Please design the front and side walls of a small robot's body, in one piece. A separate back is joined on later, 100 mm behind the middle.

Datum: middle of the deck, heights from the floor. The walls drop over the tray, whose flanges are 279 mm apart with the front one 114 mm ahead, and round the deck, 279 mm wide. A rim with a skirt 284 mm wide and 233 mm long inside covers the top edge; its underside is at 148 mm. Keep the lower edge 30 mm or more off the floor.

Two posts with M4 threads touch the front wall's inner face, 114.5 mm ahead, at x ±43 and height 90. In the right wall, 75 mm ahead and 110 mm up, sits a stop-button housing: round nose 60 mm, four 2.9 mm screws on a 52 mm square. Expect kicks of 250 N there. White, 200 a year.

Three walls from one strip need two bends and no front seams. I use 1.5 mm 5052, laser-cut flat with all its holes and folded with a 3 mm inside radius. The alloy folds without cracking and welds well, which the back needs; powder coat follows the welding.

Outside it is 283 mm wide, with its front 116 mm ahead. That leaves 0.5 mm to tray, deck and skirt. The gap is deliberate: the shell drops on easily, and under a kick the wall soon rests on the tray's flange and the deck's edge, so thin sheet is enough. The height of 115.5 mm runs from 32 mm off the floor to 0.5 mm under the rim.

The housing's hole is 60.6 mm. Its edge is 10.7 mm behind the front face, about 6 mm clear of the bend, so folding doesn't pull it out of round. Two 4.5 mm holes take the front screws.

The model, in FreeCAD:

```python
"""Shell. Front and both sides, folded from one strip.

The origin is under the middle of the deck, level with the shell's lower edge, 32 mm off the floor; the front faces -Y.
"""

import FreeCAD as App
import Part
from FreeCAD import Vector

WIDTH, LENGTH, CLEARANCE = 286, 235, 32
CLEAR = {2: 2.4, 3: 3.4, 4: 4.5, 5: 5.5, 6: 6.6, 8: 9}  # clearance holes
RIM_OVERHANG = 1.5
SHELL_W, SHELL_L = WIDTH - 2 * RIM_OVERHANG, LENGTH - 2 * RIM_OVERHANG
SHELL_T, SHELL_R, SHELL_H = 1.5, 3, 115.5
FRONT_SCREW_Z = 90
SHELL_SEAM = 100  # where the back is welded on and dressed flush
FRONT_POSTS = [(43, -107), (-43, -107)]
STOP_AT = (-75, 110)
CUP_SPIGOT = 60
CUP_FIT = 0.6
CUP_HOLES = (52, 52)
LEFT = Vector(1, 0, 0)


def grid(size, centre=(0, 0)):
    return [(centre[0] + i * size[0] / 2, centre[1] + j * size[1] / 2) for i in (-1, 1) for j in (-1, 1)]


def rounded_block(width, length, radius):
    """A block from the front to the seam, with its two upright front edges rounded."""
    block = Part.makeBox(width, SHELL_SEAM + length / 2, SHELL_H, Vector(-width / 2, -length / 2, 0))
    corners = [e for e in block.Edges if abs(e.CenterOfMass.z - SHELL_H / 2) < 0.01 and e.CenterOfMass.y < 0]
    return block.makeFillet(radius, corners)


def shell_wall():
    """The wall ahead of the seam."""
    outside = rounded_block(SHELL_W, SHELL_L, SHELL_R + SHELL_T)
    inside = rounded_block(SHELL_W - 2 * SHELL_T, SHELL_L - 2 * SHELL_T, SHELL_R)
    return outside.cut(inside)


def stop_opening():
    """The holes for the stop cup's spigot and screws, about the button's axis"""
    x, y, z = -SHELL_W / 2, STOP_AT[0], STOP_AT[1] - CLEARANCE
    spigot = Part.makeCylinder((CUP_SPIGOT + CUP_FIT) / 2, SHELL_T, Vector(x, y, z), LEFT)
    screws = [Part.makeCylinder(CLEAR[3] / 2, SHELL_T, Vector(x, v, w), LEFT) for v, w in grid(CUP_HOLES, (y, z))]
    return [spigot] + screws


front_holes = [
    Part.makeCylinder(CLEAR[4] / 2, SHELL_T, Vector(x, -SHELL_L / 2, FRONT_SCREW_Z - CLEARANCE), Vector(0, 1, 0))
    for x, _ in FRONT_POSTS
]
shell = shell_wall().cut(front_holes + stop_opening())

result = shell.removeSplitter()
Part.show(result)
```
